- Carries the servo that turns a robot's head, beneath the gears, and limits how far the head can turn.
- Datum: the head's turning axis, on the lower ends of four M4 spacers at (-30, ±32) and (80, ±28); x to the left, y to the rear.
- Servo: its pinion's axis is at (34.1, 34.1). Case 41 x 20.5 mm, with the output 10.25 mm from one end; ears for M3 on 48 x 10 mm.
- An 8 mm steel pin hangs from the large gear at radius 20, toward -x when the head looks ahead. The head turns 90 degrees each way.
- A grommet for a 22 mm hole guards two leads on the axis.
- Clips for the arms' leads take M5 screws at (-61, 11) and (61, -11).
- Peak tooth force 260 N, 14 mm above the spacers' ends.
- 20 a year.

Everything here is a hole in one plane, so a laser-cut plate of 5052-H32 does the whole job. It is 4 mm thick, enough to cut M3 threads for the servo and M5 threads for the clips, so neither needs nuts.

The outline is a rectangle that keeps about 7 mm beyond the outermost holes and the servo: 155 x 90 mm.

The plate is also the end stop. The gear's pin runs in an arc slot, 8.6 mm wide, that gives it 190 degrees: the full range and 5 degrees more at each end, so that the servo normally stops first. Between this slot and the grommet's hole 4.7 mm of metal remains.

The tooth force acts 16 mm above the middle of the plate and makes 4.2 N m. Even if the weakest section, through the grommet's hole and both ends of the slot, took it all, (90 - 22 - 17) x 4² / 6 = 136 mm³ gives 31 MPa.

The part in OpenSCAD (millimetres):

```openscad
// Neck servo plate. z = 0 is the middle of its thickness; the spacers end on its upper face, z = 2.

$fn = 96;

PLATE_T = 4;
GEAR_MODULE = 1.5;
WHEEL_TEETH = 40;
PINION_TEETH = 24;
GEAR_CENTRES = GEAR_MODULE * (WHEEL_TEETH + PINION_TEETH) / 2;
STOP_PIN_D = 8;
STOP_PIN_R = 20;
STOP_MARGIN = 5;
SERVO_PLATE_WAY = 22;
STANDOFFS = [[-30, 32], [-30, -32], [80, 28], [80, -28]];
PAN_PINION_ANGLE = 45;  // whole teeth of both gears; the pan servo stands behind the left shoulder's axis, along which a lead runs
PAN_CENTRES = GEAR_CENTRES + 0.2;  // no bearing sets the pan's mesh, so its teeth leave room for the play of the screws
SLIM_SERVO = [41, 20.5, 28.5, 10.25, 48, 10];
PAN_RANGE = [-90, 90];
CLIP_SCREWS = [for (side = [1, -1]) [-side * 61, side * 11]];
STANDOFF_HOLE_D = 4.5;
CLIP_HOLE_D = 5;
thread = 3;

function grid(across, along) =
    [for (i = [1, -1], j = [1, -1]) [i * across / 2, j * along / 2]];

function servo_ears(servo) =
    [for (p = grid(servo[4], servo[5])) [servo[3] - servo[0] / 2 + p.x, p.y]];

// Points of an arc, without its first one.
function arc(centre, r, from, to, steps) =
    [for (k = [1:steps])
        let (a = from + (to - from) * k / steps)
        centre + r * [cos(a), sin(a)]];

PAN_PINION = PAN_CENTRES * [cos(PAN_PINION_ANGLE), sin(PAN_PINION_ANGLE)];

length = SLIM_SERVO[0];
width = SLIM_SERVO[1];
axis = SLIM_SERVO[3];
u = PAN_PINION.x;
v = PAN_PINION.y;
rim = 7;
corner_r = 6;
ears = [for (p = servo_ears(SLIM_SERVO)) [u - p.x, v + p.y]];
points = concat(STANDOFFS, ears, CLIP_SCREWS, [[u, v + width / 2]]);
xs = [for (p = points) p.x];
ys = [for (p = points) p.y];

module holes(points, d) {
    for (p = points)
        translate(p) circle(d = d);
}

module outline() {
    translate([min(xs) - rim + corner_r, min(ys) - rim + corner_r])
        offset(r = corner_r)
            square([max(xs) - min(xs) + 2 * (rim - corner_r),
                    max(ys) - min(ys) + 2 * (rim - corner_r)]);
}

// Round-ended slot along an arc about the origin.
module arc_slot(r, from, to, d) {
    polygon(concat(
        arc([0, 0], r + d / 2, from, to, 96),
        arc(r * [cos(to), sin(to)], d / 2, to, to + 180, 48),
        arc([0, 0], r - d / 2, to, from, 96),
        arc(r * [cos(from), sin(from)], d / 2, from + 180, from + 360, 48)
    ));
}

linear_extrude(height = PLATE_T, center = true)
    difference() {
        outline();
        translate([u - axis + length / 2, v])
            square([length + 0.6, width + 0.6], center = true);
        arc_slot(STOP_PIN_R,
                 180 + PAN_RANGE[0] - STOP_MARGIN,
                 180 + PAN_RANGE[1] + STOP_MARGIN,
                 STOP_PIN_D + 0.6);
        circle(d = SERVO_PLATE_WAY);
        holes(STANDOFFS, STANDOFF_HOLE_D);
        holes(ears, thread);
        holes(CLIP_SCREWS, CLIP_HOLE_D);
    }
```
